Lower half of an 8 kg rack switch; it carries everything. Datum: centre, front face, underside (x, y, z, mm).

- Main board underside z 8. M3 at (207,46), (-208,33); x -207, -100, 8, 134, 207 at y 172, 244; x -186, -68.5, 48.9, 165 at y 49, 90.
- Supply: same height, centre (-140,349); M3 at x ±58.5, y 0, ±80 and x 0, y 0, ±55 from there.
- Jack shields 114.8 x 12.2, x -127.2, -9.8, 107.6, z 16.5; cages 14.5 x 9.45, x 176, 192.25, from z 9.6. All earth at y 12.
- Fans 40 mm, x -140 to 120 every 65, z 21.85.
- Rear windows, same z: 27.5 x 20 at x -190, 50 x 14 at x 180.
- Cover inside x ±220, z 42.7, y 479; 1 mm seals above and behind. M3: y 30, 240, 450, z 8; rear x ±212, -167, -42.5, 22.5, 147, z 33.
- Ears M4: y 17.5, 42.5, z 9.35, 34.35. Rails M4: y 120 to 450 every 110, z 21.85.
- Bezel M2.5: y 7.5, z 8, 36; its side walls' inside x ±219.
- Through the front wall, at (x, z): bezel's 2.2 mm screws (±78,31) and 4 mm wide key (0,31); light pipes 2.4 mm square (176,23.3), (192.25,23.3); reset button 2.5 mm (206,5.3); screen cable's grommet, for a 10 mm hole (-196,16).
- Earth stud M4 in the floor: (-165,454.5).
- Radio-tight; 20,000 yearly.

The tray must carry 8 kg, breathe and shield, so I make floor and walls from one sheet of 1.0 mm galvanised DX51D, stamped flat and folded with a 0.8 mm inside radius. Ten staggered beads, 3 mm high, stiffen the floor.

The front and side walls turn inward into ledges of 9 and 6 mm at z 41.7, which leave the 1 mm for the seals. The side walls end in tabs that lie against the inside of the rear wall, and the corner screws hold both together.

Vents are at most 5 mm wide. The jack windows are 0.3 mm larger than the shields all round, so that spring contacts can reach the edge. Behind each fan are 28 square vents, with none over the middle of the hub.

A brazed seam closes each front corner from z 4 to 39.4. Without it, an open slot would remain between the side wall's front edge and the front wall's bend, 0.5 mm wide and 35 mm high, seven times as long as a vent is wide, and the case would not be radio-tight. The seam is of silicon bronze, laid from inside with a slim torch before the collars are tapped. A copper bar held outside keeps it flush with the side wall's edge, because the bezel ends only 0.2 mm in front of that.

Standoffs and clinch nuts are pressed into plain holes. The front ear screws sit 5.3 mm from the wall's edge, so there I form tapped collars, 2 mm deep with the sheet. The bezel and rear screws get collars too.

The part in FreeCAD (millimetres):

```python
"""Tray. Floor and four walls in one sheet; three walls have a ledge for the gasket, and the front one tabs for the bezel."""

import FreeCAD as App
import Part
from FreeCAD import Vector
import math

WIDTH, DEPTH, HEIGHT = 442, 480, 43.7
MID, SIDES = HEIGHT / 2, (-1, 1)
T, R, PUNCH_R = 1, 0.8, 0.5  # sheet, inside bend radius, corners of windows
BEZEL_DEPTH = 12
BEZEL_WALL = 2
GASKET_GAP = 1  # between tray and cover, over the ledges and behind the rear wall
SIDE_X, FRONT_Y, REAR_Y, WALL_TOP = WIDTH / 2 - T, BEZEL_DEPTH, DEPTH - T - GASKET_GAP, HEIGHT - T - GASKET_GAP  # outside of the tray
LEDGE = 9
SIDE_LEDGE = 6
CORNER_GAP, CORNER_Z, CORNER_TAB, RELIEF = 0.2, 3, 13.5, 0.5  # the side walls end in tabs that back the rear wall
FRONT_FOOT = SIDE_X - SIDE_LEDGE - RELIEF  # half of the front wall's bend, whose punch passes between the side ledges
TAB_X, TAB_Y, TAB_Z = WIDTH / 2 - BEZEL_WALL - 0.25, 3, (4, 39.5)  # tabs for the bezel screws
BEZEL_SCREWS = [(7.5, 8), (7.5, 36)]  # y, z on both sides
BOSSES = [(-78, 31), (78, 31)]
BOSS_HOLE = 2.8
KEY_AT = (0, 31)
KEY_HOLE = 4.2
COVER_SCREWS = [(y, 8) for y in (30, 240, 450)]
REAR_Z = 33
DIMPLE_HOLE = 3.4
WALL_SCREWS = [(x, REAR_Z) for x in (-167, -42.5, 22.5, 147)]  # beside both power sockets and between the fans
CORNER_SCREWS = [(s * 212, REAR_Z) for s in SIDES]  # through lip, rear wall and corner tab
EAR_SCREWS = [(y, MID + dz) for y in (17.5, 42.5) for dz in (-12.5, 12.5)]
RAIL_HOLES = [(120 + 110 * i, MID) for i in range(4)]
EAR_COLLARS, SIDE_NUTS = EAR_SCREWS[:2], EAR_SCREWS[2:] + RAIL_HOLES  # by the wall's edge, tapped collars take the place of clinch nuts
CSK_D, CSK_HOLE, COLLAR_H = 6, 4.8, 1  # coined countersinks and tapped collars
NUT_SHANK = 5.4
STANDOFF_D = 4.2
STANDOFF_H = 8
STUD_D = 4
COVER_NUT_SHANK = 4.2
BEAD_L, BEAD_W, BEAD_H = 180, 8, 3  # staggered beads that stiffen the floor
BEADS = [(x, y + dy) for y in (115, 195) for x, dy in ((-100, 0), (0, 20), (100, 0))] + [(x, y + dy) for y in (280, 360) for x, dy in ((35, 0), (100, 20))]
BLOCK_PITCH = 117.4
BLOCK_XS = [-9.8 + BLOCK_PITCH * i for i in (-1, 0, 1)]
JACK_W = 114.8
JACK_H = 12.2
JACK_Z = 16.5
JACK_PLAY = 0.3
CAGE_XS = [176, 192.25]
CAGE_W = 14
CAGE_H = 8.95
FOIL = 0.25
CAGE_PLAY = 0.25
PIPE_Z = 23.3
RESET_AT = (206, 5.3)
VENT, VENT_PITCH, VENT_ROWS = 5, 6.5, [(6.3, 3.6), (27.8, 5), (34.3, 5)]  # z, height: under and over the jacks in the steel wall
FLEX_AT = (-196, 16)
FLEX_HOLE = 10
WALL_HOLES = {FLEX_AT: FLEX_HOLE, RESET_AT: 3.4, KEY_AT: KEY_HOLE, **{at: BOSS_HOLE for at in BOSSES}, **{(x, PIPE_Z): 4.5 for x in CAGE_XS}}
FRONT_VENTS = [(x, z, height) for x in (VENT_PITCH * i for i in range(-30, 33)) for z, height in VENT_ROWS
               if (z > MID or x < CAGE_XS[0] - CAGE_W + VENT) and all(math.dist((x, z), at) > VENT_PITCH for at in WALL_HOLES)]
FAN_HOLES = 32
FAN_XS = [-140 + 65 * i for i in range(5)]
FAN_SCREWS = [(x + i * FAN_HOLES / 2, MID + j * FAN_HOLES / 2) for x in FAN_XS for i in SIDES for j in SIDES]
GRILLE = range(-15, 16, 6)  # square vents over the blades; none over the middle of the hub or by the screws
REAR_VENTS = [(x + u, MID + v) for x in FAN_XS for u in GRILLE for v in GRILLE if 10 < abs(u * v) < 200]
INLET_X, INLET_CUT, BACKUP_X, BACKUP_CUT = -190, (27.5, 20), 180, (50, 14)
SOCKET_DEPTH = 19
TABS_Y = REAR_Y - SOCKET_DEPTH - 4.5
EARTH_AT = (INLET_X + 25, TABS_Y)
PCB = 1.6
MAIN_TOP = STANDOFF_H + PCB
SPACERS = [(x, y) for x in (-186, -68.5, 48.9, 165) for y in (49, 90)]
MAIN_HOLES = [(207, 46), (-208, 33), *[(x, y) for x in (-207, -100, 8, 134, 207) for y in (172, 244)]]
PSU_AT, PSU_W, PSU_L = (-140, 349), 127, 170
PSU_HOLES = [(i * (PSU_W / 2 - 5), j * (PSU_L / 2 - 5 if i else 55)) for i in (-1, 0, 1) for j in (-1, 0, 1)]  # the middle row carries the transformers
PSU_SCREWS = [(PSU_AT[0] + x, PSU_AT[1] + y) for x, y in PSU_HOLES]
STANDOFFS = MAIN_HOLES + SPACERS + PSU_SCREWS


def facing_front(y):
    """A placement with x and z as its axes; it looks toward the front."""
    return App.Placement(Vector(0, y, 0), App.Rotation(Vector(1, 0, 0), 90))


def facing_right(x):
    """A placement with y and z as its axes."""
    return App.Placement(Vector(x, 0, 0), App.Rotation(Vector(1, 1, 1), 120))


def facing_up(z):
    """A placement with x and y as its axes."""
    return App.Placement(Vector(0, 0, z), App.Rotation())


def folded(placement, points, length, t=T, r=R):
    """Sheet whose middle runs through the points, bent square and always the same way, with inside radius r."""
    points = [Vector(*point) for point in points]
    steps = [(b - a).normalize() for a, b in zip(points, points[1:])]
    inward = [steps[1]] + [-step for step in steps[:-1]]
    bends = [(p + (m + n) * (r + t / 2), m, n) for p, m, n in zip(points[1:-1], inward, inward[1:])]
    start, end = inward[0] * (t / 2), inward[-1] * (t / 2)

    inside = [(centre, m, n, r) for centre, m, n in bends]
    outside = [(centre, n, m, r + t) for centre, m, n in reversed(bends)]
    lines = []
    a = points[0] - start
    for first, corners, last in ((points[0] + start, inside, points[-1] + end), (points[-1] - end, outside, points[0] - start)):
        lines.append(Part.LineSegment(a, first))
        a = first
        for centre, m, n, radius in corners:
            b, c = centre - m * radius, centre - n * radius
            lines += [Part.LineSegment(a, b), Part.Arc(b, centre - (m + n) * (radius / math.sqrt(2)), c)]
            a = c
        lines.append(Part.LineSegment(a, last))
        a = last
    sheet = Part.Face(Part.Wire([line.toShape() for line in lines])).extrude(Vector(0, 0, length))
    sheet.Placement = placement
    return sheet


def copies(placement, shape, points):
    """The shape at each of the points, which are in the axes of the placement."""
    compound = Part.makeCompound([shape.translated(Vector(*point)) for point in points])
    compound.Placement = placement
    return compound


def cylinders(placement, points, d, depth):
    """Cylinders that start at the points; a negative depth goes backward."""
    return copies(placement, Part.makeCylinder(d / 2, abs(depth), Vector(0, 0, 0), Vector(0, 0, depth)), points)


def rounded_box(length, width, height, r):
    """Box that stands on the origin, with its upright edges rounded."""
    box = Part.makeBox(length, width, height, Vector(-length / 2, -width / 2, 0))
    return box.makeFillet(r, [edge for edge in box.Edges if edge.BoundBox.ZLength > height / 2])


def windows(y, points, width, height):
    """Punches for windows in the front or rear wall, from y toward the front."""
    return copies(facing_front(y), rounded_box(width, height, T, PUNCH_R), points)


h, bend = T / 2, T + R
x, tab_x, front, rear, top = SIDE_X - h, TAB_X - h, FRONT_Y + h, REAR_Y - h, WALL_TOP - h
front_half, rear_half, side_top, side_end = TAB_X - bend, SIDE_X - bend, WALL_TOP - bend - RELIEF, REAR_Y - T - bend - RELIEF

sheets = [
    folded(facing_front(side_end), [(-x, side_top), (-x, h), (x, h), (x, side_top)], side_end - FRONT_Y - bend),
    folded(facing_right(-FRONT_FOOT), [(front, TAB_Z[1]), (front, h), (FRONT_Y + LEDGE, h)], 2 * FRONT_FOOT),
    folded(facing_right(-front_half), [(FRONT_Y + LEDGE, top), (front, top), (front, TAB_Z[0])], 2 * front_half),
    folded(facing_right(-rear_half), [(REAR_Y - LEDGE, h), (rear, h), (rear, WALL_TOP)], 2 * rear_half),
    folded(facing_up(TAB_Z[0]), [(-tab_x, TAB_Y), (-tab_x, front), (tab_x, front), (tab_x, TAB_Y)], TAB_Z[1] - TAB_Z[0]),
]
seam = x - (TAB_X - T)
for s in SIDES:
    sheets += [
        folded(facing_front(side_end), [(s * x, MID), (s * x, top), (s * (SIDE_X - SIDE_LEDGE), top)], side_end - FRONT_Y - LEDGE - RELIEF),
        folded(facing_up(CORNER_Z), [(s * x, FRONT_Y + CORNER_GAP), (s * x, rear - T), (s * (SIDE_X - CORNER_TAB), rear - T)], side_top - CORNER_Z),
        # brazed seam that closes the front corner, flush with the side wall's edge
        Part.makeBox(seam, T, side_top - TAB_Z[0], Vector(s * (TAB_X - T + x) / 2 - seam / 2, FRONT_Y + CORNER_GAP, TAB_Z[0])),
    ]
rear_edge = SIDE_X - T - CORNER_GAP
sheets.append(Part.makeBox(2 * rear_edge, T, WALL_TOP - CORNER_Z, Vector(-rear_edge, REAR_Y - T, CORNER_Z)))
tray = sheets[0].multiFuse(sheets[1:]).removeSplitter()

bead = rounded_box(BEAD_L + 2 * BEAD_H, BEAD_W + 2 * BEAD_H, T + BEAD_H, 2 * BEAD_H)
bead = bead.makeChamfer(BEAD_H, [edge for edge in bead.Edges if edge.BoundBox.ZMin > T])
tray = tray.fuse(copies(facing_up(0), bead, BEADS)).removeSplitter()
tray = tray.cut(copies(facing_up(-T), bead, BEADS))

countersink = Part.makeCylinder(CSK_HOLE / 2, T).fuse(Part.makeCone(CSK_D / 2, 0, CSK_D / 2))
tray = tray.cut(copies(facing_front(REAR_Y), countersink, FAN_SCREWS))

collars = [(3, facing_front(REAR_Y), WALL_SCREWS, 1), (3, facing_front(REAR_Y - T), CORNER_SCREWS, 1)]
for s in SIDES:
    collars += [(2.5, facing_right(s * TAB_X), BEZEL_SCREWS, -s), (4, facing_right(s * SIDE_X), EAR_COLLARS, -s)]
for d, wall, places, inward in collars:  # tapped collars
    depth = inward * (T + COLLAR_H)
    tray = tray.fuse(cylinders(wall, places, d + T, depth)).removeSplitter()
    tray = tray.cut(cylinders(wall, places, d, depth))

# both side walls at once
tray = tray.cut(cylinders(facing_right(-WIDTH / 2), COVER_SCREWS, COVER_NUT_SHANK, WIDTH))
tray = tray.cut(cylinders(facing_right(-WIDTH / 2), SIDE_NUTS, NUT_SHANK, WIDTH))

tray = tray.cut(cylinders(facing_up(0), STANDOFFS, STANDOFF_D, T))
tray = tray.cut(cylinders(facing_up(0), [EARTH_AT], STUD_D, T))

# front wall
tray = tray.cut(windows(FRONT_Y + T, [(bx, JACK_Z) for bx in BLOCK_XS], JACK_W + 2 * JACK_PLAY, JACK_H + 2 * JACK_PLAY))
tray = tray.cut(windows(FRONT_Y + T, [(cx, MAIN_TOP + FOIL + CAGE_H / 2) for cx in CAGE_XS],
                        CAGE_W + 2 * (FOIL + CAGE_PLAY), CAGE_H + 2 * (FOIL + CAGE_PLAY)))
for row in VENT_ROWS:
    tray = tray.cut(windows(FRONT_Y + T, [(vx, vz) for vx, vz, height in FRONT_VENTS if (vz, height) == row], VENT, row[1]))
for at, d in WALL_HOLES.items():
    tray = tray.cut(cylinders(facing_front(FRONT_Y + T), [at], d, T))

# rear wall
tray = tray.cut(windows(REAR_Y, REAR_VENTS, VENT, VENT))
tray = tray.cut(cylinders(facing_front(REAR_Y), CORNER_SCREWS, DIMPLE_HOLE, T))
for socket_x, cut in ((INLET_X, INLET_CUT), (BACKUP_X, BACKUP_CUT)):
    tray = tray.cut(windows(REAR_Y, [(socket_x, MID)], *cut))

result = tray
Part.show(result)
```
